Beside a belt that brings pots to a placing machine, a small air cylinder grips one pot by its rim and a sensor counts those passing. One bracket holds both. The datum is the belt's surface at the cylinder's axis. The axis lies 80 mm up and points across the belt. The cylinder's face is 36 mm square, with a 10 mm rod and two M5 screws placed diagonally, 11 mm out and 11 mm up or down. The sensor, with an M12 fine thread, looks across 130 mm downstream, 42 mm up. Two M6 screws in the belt's side hold the bracket, 110 mm upstream and 50 mm downstream, 20 mm below the belt. Spacers 16 mm in diameter, with the belt's guide rail between them, hold it 27 mm out from that side. The cylinder pushes with 63 N. It gets sprayed; 40 are made a year.

All the neighbours face the same way, so a flat plate will do, with no folds. The push acts 100 mm above the screws and bends it. Where the plate narrows, 58 mm below the axis, the moment is 63 × 0.058 = 3.7 N m. The plate is about 121 mm wide there, and 3 mm of stainless 304 sees 20 MPa.

That width comes from a sloping edge, which runs from the cylinder's seat down to the upstream screw and spreads the push between the fixings. The plate works hardest at the downstream screw, which takes 110/160 of the push. At the top of its spacer, 92 mm below the axis, the moment is 63 × 110/160 × 0.092 = 4.0 N m. Even if a strip no wider than the 16 mm spacer carried it all, the steel would see 166 MPa, and 304 yields at about 210 MPa. At its top edge the seat is 48 mm wide, 6 mm more than the cylinder on each side. A small tower 28 mm wide carries the sensor in a tapped hole. Between the two the plate drops to 22 mm above the belt.

A 13 mm hole lets the rod through. Laser cutting sets every position in one pass, and only the sensor's thread is tapped afterwards.

CAD program (CadQuery, mm):

```python
"""Gate bracket. X runs downstream, Y up and Z away from the belt; the belt's surface at the cylinder's axis lies at X -880, Y 900."""

import cadquery as cq

LEFT, RIGHT = -1, 1
SIDES = (LEFT, RIGHT)
CLEAR = {4: 4.5, 5: 5.5, 6: 6.6, 8: 9, 10: 11, 12: 13.5, 14: 16}
DRUM_X = (-1480, 1420)
BELT_X = sum(DRUM_X) / 2
GUIDE_Z = (872, 922)
GUIDE_SCREW_Z = 880
GUIDE_SCREWS = [side * x for side in SIDES for x in (250, 800, 960, 1200)]
GATE_SCREWS = GUIDE_SCREWS[1:3]
GATE_X = -880
GATE_Z = 980
GATE_HALF = 24
BRACKET_T = 3
GATE_BOLTS = [(-11, -11), (11, 11)]
COUNTER_X, COUNTER_Z = -750, 942

GATE_FIXINGS = [(BELT_X + x, GUIDE_SCREW_Z) for x in GATE_SCREWS]
BRACKET_LOW, BRACKET_HIGH, BRACKET_LAP = GUIDE_Z[0] - 2, GUIDE_SCREW_Z + 12, 14

start, end, top = GATE_FIXINGS[1][0] - BRACKET_LAP, COUNTER_X + BRACKET_LAP, GATE_Z + GATE_HALF
bracket = (
    cq.Workplane("XY")
    .polyline([
        (start, BRACKET_LOW),
        (end, BRACKET_LOW),
        (end, COUNTER_Z + BRACKET_LAP),
        (COUNTER_X - BRACKET_LAP, COUNTER_Z + BRACKET_LAP),
        (COUNTER_X - BRACKET_LAP, GUIDE_Z[1]),
        (GATE_X + GATE_HALF, GUIDE_Z[1]),
        (GATE_X + GATE_HALF, top),
        (GATE_X - GATE_HALF, top),
        (start, BRACKET_HIGH),
    ])
    .close()
    .extrude(BRACKET_T)
    .edges("|Z")
    .fillet(4)
    .faces(">Z")
    .workplane(origin=(0, 0, 0))
    .pushPoints(GATE_FIXINGS)
    .hole(CLEAR[6])
    .pushPoints([(GATE_X + x, GATE_Z + z) for x, z in GATE_BOLTS])
    .hole(CLEAR[5])
    .pushPoints([(GATE_X, GATE_Z)])
    .hole(13)
    .pushPoints([(COUNTER_X, COUNTER_Z)])
    .hole(12)
)

result = bracket
```
